- Cover for the two AA cells in the back of a toy's hand-held remote; it lies under the child's fingers.
- The back shell has a recess 36.3 × 88.3 mm and 1.8 mm deep, with corners of 3.15 mm radius. Its middle is the datum.
- On the long centre line, 37 mm either side of the datum, are round pockets 8.7 mm across and 2.4 mm deeper than the recess. An M2.5 insert begins 4.5 mm below each pocket's floor. A recess in that floor, 4.9 mm across and 0.65 mm deep, takes the screw's clip.
- The cells lie between, up to 29 mm from the datum along the door, only 0.25 mm below the recess.
- EN IEC 62115: a tool is needed to open it, and the screws may not leave the cover. Screws: pan head 5 mm across and 2.1 mm high, with a 4.5 mm clip on the shank.
- Yearly need 50,000.

With 0.25 mm above the cells, the middle of the door can only be a flat plate. I make it 1.8 mm thick, flush with the shell, and 36 × 88 mm for 0.15 mm of play all round.

The screw heads are 2.1 mm high, more than the plate's thickness, and would stick out under the fingers. At each end a cup, 8.4 mm across, drops 2.4 mm into the shell's pocket. The head sinks into a 5.4 mm counterbore, 0.3 mm below the surface, and bears on a 1.8 mm floor. The hole through it is 2.9 mm, too small for the 4.5 mm clip, so the screws stay with the door. The cups also locate it in the shell, and no hooks or lips are needed.

Black ABS matches the remote's shells. The part is moulded with its parting within the plate's thickness, and pins in the cavity, which forms the outer face, hollow the cups. Without draft the cups, counterbores and holes would drag in the mould, so I give them 1°: the cup narrows from 8.4 mm at the plate to 8.32 mm at its end, the counterbore widens from 5.4 mm at its floor to 5.48 mm at the outer face, and the hole widens from 2.9 mm at the cup's end to 2.96 mm under the head.

CAD program (CadQuery, mm):

```python
"""Remote door. The recess's middle lies at (0, -19); z = 0 is the outer face, and z points into the remote."""

import math
import cadquery as cq

CLEAR_D = 2.9
WELL_D = 8.4
HEAD_ROOM = 5.4


def tan(degrees):
    return math.tan(math.radians(degrees))


REMOTE_DOOR_THICK, REMOTE_DOOR_SCREWS = 1.8, [(0, -56), (0, 18)]
DOOR_CUP = 2.4  # the screws' heads lie this deep in the door
CUP_DRAFT = 1  # the cups narrow into the remote, their bores widen towards the outer face
CUP_BORE = [(HEAD_ROOM / 2 + (DOOR_CUP + 1) * tan(CUP_DRAFT), -1), (HEAD_ROOM / 2, DOOR_CUP),
            (CLEAR_D / 2 + REMOTE_DOOR_THICK * tan(CUP_DRAFT), DOOR_CUP), (CLEAR_D / 2 - tan(CUP_DRAFT), REMOTE_DOOR_THICK + DOOR_CUP + 1)]  # counterbore and hole, 1 mm past each face

door = (
    cq.Workplane("XY", origin=(0, -19, 0))
    .rect(36, 88)
    .extrude(REMOTE_DOOR_THICK)
    .edges("|Z")
    .fillet(3)
)
cups = (
    cq.Workplane("XY", origin=(0, 0, REMOTE_DOOR_THICK))
    .pushPoints(REMOTE_DOOR_SCREWS)
    .circle(WELL_D / 2)
    .extrude(DOOR_CUP, taper=CUP_DRAFT)
)
door = door.union(cups)

bore = (
    cq.Workplane("XZ")
    .polyline([(0, CUP_BORE[0][1]), *CUP_BORE, (0, CUP_BORE[-1][1])])
    .close()
    .revolve(360, (0, 0, 0), (0, 1, 0))
)
for x, y in REMOTE_DOOR_SCREWS:
    door = door.cut(bore.translate((x, y, 0)))

result = door
```
